We need the small link of a patterned necklace chain. There are 163 in each necklace, so 48,900 a year.

Each hangs in its neighbours at right angles, and the pitch, from bearing point to bearing point, must be 2.9 mm. Most neighbours are identical links. Some are larger ones of flat wire, 1.2 x 0.8 mm in section with 0.25 mm corner radii, and the last at each end takes a connector band of 1.4 x 0.8 mm. All of these must turn freely inside it.

- Pull: 27 N, with no permanent stretch.
- Mass: 0.08 g at most.
- Width: under 4.5 mm, so that the larger links stand out.

Laid on a table, the links settle crossed at 45° to it. They should rest steadily that way, and the chain should sparkle. It's worn on skin every day, so no plating. The workshop bends wire and can mill a stretched strand.

Wire of 1.0 mm in 316 stainless, bent to an oval 4.9 x 3.8 mm, gives the 2.9 mm pitch. The opening is 1.8 mm wide, so the 1.4 mm connector band and the flat wire, 1.26 mm corner to corner, both turn in it.

The link weighs about 8.1 mm³ x 0.008 = 0.065 g. Wire of 1.2 mm in the same outline would come to about 0.09 g.

The seam is laser-welded once the link is threaded. Closed, the crown sees 13.4 N·mm / 0.098 mm³ = 137 MPa at 27 N, times 1.36 at the inside of so tight a bend: 186 MPa. Annealed 316 yields at about 205 MPa, so the link holds its shape, with little to spare. Left open, one faceted leg would carry everything at about 520 MPa, and the link would unbend.

Four flats at 45°, 2.7 mm across, give the crossed links a level rest and catch the light. They are milled along the linked strand, one run between long links at a time, and also dress the seams. At 0.14 mm deep they leave over four fifths of the wire's section.

The part in FreeCAD (millimetres):

```python
"""Short link."""

import FreeCAD as App
import Part
from FreeCAD import Vector

WIRE_D, SHORT_L, SHORT_W, OVER_FACETS = 1.0, 4.9, 3.8, 2.7
SHORT_R = (SHORT_W - WIRE_D) / 2
HALF_STRAIGHT = (SHORT_L - SHORT_W) / 2

ORIGIN = Vector(0, 0, 0)
X_AXIS = Vector(1, 0, 0)
Z_AXIS = Vector(0, 0, 1)

bar = Part.makeCylinder(
    WIRE_D / 2, 2 * HALF_STRAIGHT, Vector(-HALF_STRAIGHT, SHORT_R, 0), X_AXIS
)
# turn the seam to where a facet cuts it away
bar = bar.rotated(Vector(0, SHORT_R, 0), X_AXIS, -45)

bend = Part.makeTorus(SHORT_R, WIRE_D / 2, ORIGIN, Z_AXIS, 0, 360, 180)
bend = bend.rotated(ORIGIN, Z_AXIS, 90).translated(Vector(-HALF_STRAIGHT, 0, 0))

facets = Part.makeBox(
    2 * SHORT_L,
    OVER_FACETS,
    OVER_FACETS,
    Vector(-SHORT_L, -OVER_FACETS / 2, -OVER_FACETS / 2),
).rotated(ORIGIN, X_AXIS, 45)

link = bar.multiFuse(
    [bend, bar.rotated(ORIGIN, Z_AXIS, 180), bend.rotated(ORIGIN, Z_AXIS, 180)]
)
link = link.common(facets)  # four facets

result = link
Part.show(result)
```
